Loose leads and a spinning rotor share the rear of our servo motor. Please design the piece that keeps them apart.

The datum is the shoulder in the housing where its bore steps from 64 up to 75 mm, open to the rear. The winding's ring board has its rear face 63.7 mm ahead of the shoulder; leads leave it rearward with their inner edge at radius 25.6. The rear shield's spigot, 70 to 75 mm across, ends 1.7 mm behind the shoulder. The rotor, 42 mm across, is pushed in from behind after your piece is fitted.

The encoder cable is laid before your piece goes in. The plug at its encoder end, 11 x 6 mm in section, must pass out to the rear at 112.5° (anticlockwise from the right, seen from behind), its long side tangential, on the leads' side of your piece.

Expect 110 °C and leads at 750 V. 6,000 a year.

The guard has to be a tube between rotor and leads, with something to hold it at the shoulder. I mould both as one piece in glass-filled PBT of a flame-retardant V0 grade, which insulates, stands the heat and doesn't feed a flame.

The rotor sets the bore: 45.2 at the front leaves 1.6 all round as it slides through. With a wall of 1.4 the tube is 48 outside there, 1.6 clear of the leads. It starts 1.5 behind the ring board. Over its length of 63.7 it opens by about half a degree, so that it leaves the core.

At the rear a flange, 74.2 across and 1.5 thick, sits on the housing's shoulder. The shield's spigot ends 0.2 behind it, so the guard can't wander even if its bond lets go. A window of 18 x 8 in the flange, just outside the tube, passes the encoder's plug.

CAD program (build123d, mm):

```python
"""Lead guard. Keeps all leads from the rotor.

z runs rearward along the motor's axis from its front mounting face, with y up; the housing's shoulder is at z = 187.3 (HOUSING_REGISTER).
"""

import math
from build123d import *

HOUSING_REAR = 195
SPIGOT_L = 6
LEAD_ANGLE = 112.5
GUARD_BORE, GUARD_WALL, GUARD_FLANGE_T, GUARD_PLAY = 45.2, 1.4, 1.5, 0.8
STATOR_D = 75
SHEET_T, SHEETS, STACK_Y = 0.5, 140, 40
STACK = SHEET_T * SHEETS
STACK_END = STACK_Y + STACK
BOBBIN_H = 12
BOARD_T = 1.6
RING_Y = STACK_END + BOBBIN_H
CUT = Mode.SUBTRACT


def tan(degrees):
    return math.tan(math.radians(degrees))


def polar(radius, degrees):
    return radius * math.cos(math.radians(degrees)), radius * math.sin(math.radians(degrees))


def turn(point, degrees):
    """The point (x, y) or (x, y, radius), turned about the origin."""
    c, s = polar(1, degrees)
    return (point[0] * c - point[1] * s, point[0] * s + point[1] * c, *point[2:])


def corner_arcs(points):
    """For each corner (x, y) or (x, y, radius) of a closed outline: where its arc starts, its middle and its end."""
    arcs = []
    for before, point, after in zip([points[-1], *points], points, [*points[1:], points[0]]):
        at, radius = Vector(point[:2]), point[2] if len(point) > 2 else 0
        if not radius:
            arcs.append((at, at, at))
            continue
        back, on = (Vector(before[:2]) - at).normalized(), (Vector(after[:2]) - at).normalized()
        half = math.radians(back.get_angle(on)) / 2
        reach = radius / math.tan(half)
        arcs.append((at + back * reach, at + (back + on).normalized() * (radius / math.sin(half) - radius), at + on * reach))
    return arcs


def profile(points, plane=Plane.XY):
    """A closed sketch through corners (x, y) or (x, y, radius)."""
    arcs = corner_arcs(points)
    edges = []
    for (start, middle, end), (onward, _, _) in zip(arcs, [*arcs[1:], arcs[0]]):
        if start != end:
            edges.append(Edge.make_three_point_arc(start, middle, end))
        if end != onward:
            edges.append(Edge.make_line(end, onward))
    with BuildSketch(plane) as sketch:
        add(Face(Wire(edges)))
    return sketch.sketch


def level(z):
    return Plane.XY.offset(z)


def rectangle(width, length, radius, at=(0, 0)):
    """The corners of a rounded rectangle."""
    return [(at[0] + sx * width / 2, at[1] + sy * length / 2, radius) for sx, sy in ((1, -1), (1, 1), (-1, 1), (-1, -1))]


def section(points):
    """A sketch through (radius, z) corners, to be revolved about z."""
    return profile(points, Plane.XZ)


REAR_SPIGOT_END = HOUSING_REAR - SPIGOT_L
HOUSING_REGISTER = REAR_SPIGOT_END - GUARD_FLANGE_T - 0.2
GUARD_FRONT, GUARD_WINDOW = RING_Y + BOARD_T + 1.5, (18, 8)

inner, outer, rear = GUARD_BORE / 2, (STATOR_D - GUARD_PLAY) / 2, HOUSING_REGISTER + GUARD_FLANGE_T
lean = (rear - GUARD_FRONT) * tan(0.55)
with BuildPart() as guard:
    revolve(section([(inner, GUARD_FRONT), (inner + GUARD_WALL, GUARD_FRONT), (inner + GUARD_WALL + lean, HOUSING_REGISTER, 0.5), (outer - 0.4, HOUSING_REGISTER), (outer, HOUSING_REGISTER + 0.4),
                     (outer, rear), (inner + lean, rear, 1)]), Axis.Z)
    window = rectangle(*GUARD_WINDOW, 3, (0, inner + GUARD_WALL + lean + 0.6 + GUARD_WINDOW[1] / 2))  # passes the encoder's plug
    extrude(profile([turn(p, LEAD_ANGLE - 90) for p in window], level(HOUSING_REGISTER)), GUARD_FLANGE_T, mode=CUT)

result = guard.part
```
